Between the tank and the battery of a crop-spraying drone, one cross member ties two side rails together. The rails are 40 mm deep, with their inner faces 260 mm apart, and it is welded between them. Fore and aft there is 43 mm between the tank and the battery's cradle.

From the member's centre, the cradle hangs on its rear face by four M4 screws at ±97 mm across and ±10 mm high. A spring catch for the tank takes two M3 screws underneath at ±13 mm, 10 mm behind the front face. Rotor thrust twists the rails and can bend the member by up to 100 N m in the vertical plane. It is hosed down daily, and 500 are needed a year.

The bending is the same along the whole length, so a constant section suits it. I take 40 x 40 x 2 mm box tube in 6061-T6, sawn square to 260 mm. It matches the rails' depth, which allows a weld all round, and it fits the 43 mm gap with about 3 mm to spare.

Its section modulus is 3,670 mm³, so 100 N m gives 27 MPa, and about three times that, 80 MPa, at the edge of a hole in the underside. Welded 6061 bears roughly 100 MPa, and the holes in the underside lie over 110 mm from the welds, where the tube keeps its full 240 MPa.

The back of a wall can't be reached once the frame is welded, so the holes take blind rivet nuts: four of 6 mm for the cradle and two of 5 mm for the catch. A 4.5 mm hole in the middle of the underside drains the tube.

CAD program (build123d, mm):

```python
"""Mid member."""

import math
from build123d import *

CLEAR = {3: 3.4, 4: 4.5, 5: 5.5, 6: 6.6}  # ISO 273 clearance holes
RIVET_NUTS = {3: (5, 8, 0.8, 8.2, 3.7), 4: (6, 9, 0.8, 10, 4.5)}
RAIL, RAIL_WALL, RAIL_X = 40, 2, 150
RAIL_IN = RAIL_X - RAIL / 2
MEMBER_SCREWS = [(x, z) for x in (-97, 97) for z in (-10, 10)]
TANK_CATCH = (40, 18, 79, 46, [(7, -13), (7, 13)])
CATCH_BACK = 10
Y = Vector(0, 1, 0)
Z = Vector(0, 0, 1)


def tan(degrees):
    return math.tan(math.radians(degrees))


def rod(start, way, d, length, end_d=None):
    """A cylinder or cone from a point."""
    base = Plane(Vector(start), z_dir=Vector(way))
    return Solid.make_cone(d / 2, end_d / 2, length, base) if end_d else Solid.make_cylinder(d / 2, length, base)


def hole(at, along, d, depth):
    return {"at": tuple(at), "along": tuple(along), "d": d, "depth": depth}


def drills(holes):
    """What a list of holes takes away."""
    return [rod(Vector(h["at"]) - Vector(h["along"]) * 0.5, h["along"], h["d"], h["depth"] + 0.5) for h in holes]


def nut_seat(at, along, d):
    """The hole for a rivet nut in a frame tube's wall."""
    return hole(at, along, RIVET_NUTS[d][0], RAIL_WALL + 2)


def member_holes(width):
    """From the member's centre; y points to the rear, away from the tank, and z up."""
    return [*[nut_seat((x, width / 2, z), -Y, 4) for x, z in MEMBER_SCREWS], *[nut_seat((x, CATCH_BACK - width / 2, -RAIL / 2), Z, 3) for _, x in TANK_CATCH[4]],
            hole((0, 0, -RAIL / 2), Z, CLEAR[4], RAIL_WALL + 2)]


start = -RAIL_IN
end = RAIL_IN
width = RAIL
holes = member_holes(RAIL)
mitres = (0, 0)

with BuildPart() as tube:
    with BuildSketch():
        Polygon(*[(x + tan(m) * y, y) for x, m, y in ((start, mitres[0], -width / 2), (end, mitres[1], -width / 2), (end, mitres[1], width / 2), (start, mitres[0], width / 2))], align=None)
    extrude(amount=RAIL / 2, both=True)
    with Locations(((start + end) / 2, 0)):
        Box(end - start + 2 * RAIL, width - 2 * RAIL_WALL, RAIL - 2 * RAIL_WALL, mode=Mode.SUBTRACT)
    add(drills(holes), mode=Mode.SUBTRACT)

result = tube.part
```
